Design the mount that holds a stepper motor in line with a ball screw, between the two beams of a gantry.

Datum is the screw's axis. The beams' inner faces are 160 mm apart, with the axis midway. The beams are 25 mm thick and reach from 19 mm below the axis to 31 mm above it. At the mount's station each beam has two 5.5 mm holes, 3 mm below and 15 mm above the axis, and two reamed 4.02 mm holes, 13 mm below and 25 mm above.

The motor has a 38.1 mm pilot, a 56.4 mm square face and four 5 mm holes on a 47.14 mm square, in a flange 5 mm thick. It weighs 1.1 kg and gives 1.0 N·m. A 25 mm coupling reaches 2 mm into the mount. A moving plate passes 34 mm below the axis.

Yearly need: ten.

Alignment decides this piece: motor and screw must share one axis through a small coupling. A 12 mm plate of 6061, milled and bored in one clamping, spans the 160 mm between the beams.

The bore is 38.15 mm, 0.05 over the pilot, and the 25 mm coupling turns freely in it. Four M4 threads on the 47.14 mm square take screws through the motor's flange.

Each end has two 3.98 mm dowel holes, 10 mm deep, and two M5 threads, 12 mm deep, opposite the beams' holes. The dowels are tight in the plate and slip into the beams, so they set the axis and the screws only clamp. A jig that locates in the bore places them, which ties them to the motor's centre.

The motor's face reaches 28.2 mm below the axis and the beams only 19. So the plate drops to 29 mm over a width of 74 mm, and clears the moving plate by 5 mm.

The model, in build123d:

```python
"""X motor plate, lying flat: the screw's axis is the z axis, up in the gantry is +y, and the motor sits on the face at z = 12."""

from build123d import *

UP = (0, 0, 1)
SIDES = (-1, 1)
UNDER = (Align.CENTER, Align.CENTER, Align.MAX)
PITCH = {3: 0.5, 4: 0.7, 5: 0.8, 6: 1.0, 8: 1.25}
TAP = 12
LEAD_IN = 0.5
PILOT_PLAY = 0.05
DOWEL_DEPTH = 10
DOWEL_PRESS = 3.98
TOP = 760
BAR = 25
BASE_H = 50
BASE_Z = TOP + 50
UPRIGHT_DY = 92.5
UPRIGHT_L = 400
BEAM_H, BEAM_Z = 50, BASE_Z + BASE_H + UPRIGHT_L
CROSS_SCREW_ZS = (16, 34)
CROSS_DOWEL_ZS = (6, 44)
SEAT_DEPTH = 1
X_RAIL = dict(w=15, h=10, pitch=40, length=900, block_w=32, block_l=58.8, top=16, holes=25, tapped=4)
PLATE_T = 10
BRIDGE_Z = BEAM_Z + SEAT_DEPTH - X_RAIL["top"] - PLATE_T
AXIS_H = 34
X_AXIS_Z = BRIDGE_Z + PLATE_T + AXIS_H
CROSS_L = 2 * UPRIGHT_DY - BAR
MOTOR_PLATE_T = 12
MOTOR_PLATE_W = 74
MOTOR_PLATE_DROP = 29
NEMA23 = dict(frame=56.4, holes=47.14, pilot=38.1, shaft=6.35, flat=2.7, out=21, length=56, rotor=36, brake=54)


def at(point, z=UP, x=None):
    """A place with its z axis along z."""
    return Plane(point, x_dir=x, z_dir=z).location


def square_of(side, other=None):
    return [(i * side / 2, j * (other or side) / 2) for i in SIDES for j in SIDES]


def tap_hole(d, depth):
    """A blind thread, with the tap drill three pitches deeper."""
    Hole(d / 2, depth)
    Hole((d - PITCH[d]) / 2, depth + 3 * PITCH[d])


def lead_in_bore(d, depth=None, lead_in=LEAD_IN):
    Hole(d / 2, depth)
    Cone(d / 2, d / 2 + lead_in, lead_in, align=UNDER, mode=Mode.SUBTRACT)


CROSS_SCREW_YS, CROSS_DOWEL_YS = ([BEAM_Z + z - X_AXIS_Z for z in heights] for heights in (CROSS_SCREW_ZS, CROSS_DOWEL_ZS))


def cross_holes(thickness):
    """Two threads and two dowel holes in each end; the dowels hold bearings and motor on one line."""
    with Locations(*[at((s * CROSS_L / 2, y, thickness / 2), (s, 0, 0)) for s in SIDES for y in CROSS_DOWEL_YS]):
        Hole(DOWEL_PRESS / 2, DOWEL_DEPTH)
    with Locations(*[at((s * CROSS_L / 2, y, thickness / 2), (s, 0, 0)) for s in SIDES for y in CROSS_SCREW_YS]):
        tap_hole(5, TAP)


with BuildPart() as plate:
    with BuildSketch() as outline:
        with Locations((0, BEAM_Z - X_AXIS_Z)):
            Rectangle(CROSS_L, BEAM_H, align=(Align.CENTER, Align.MIN))
        Rectangle(MOTOR_PLATE_W, MOTOR_PLATE_DROP, align=(Align.CENTER, Align.MAX))
        fillet(outline.vertices().filter_by(lambda v: abs(v.X) < CROSS_L / 2 - 1 and v.Y > -MOTOR_PLATE_DROP + 1), 6.5)
        fillet(outline.vertices().group_by(Axis.Y)[0], 3)
    extrude(amount=MOTOR_PLATE_T)
    with Locations((0, 0, MOTOR_PLATE_T)):
        lead_in_bore(NEMA23["pilot"] + PILOT_PLAY)
        with Locations(*square_of(NEMA23["holes"])):
            Hole(2)
    cross_holes(MOTOR_PLATE_T)

result = plate.part
```
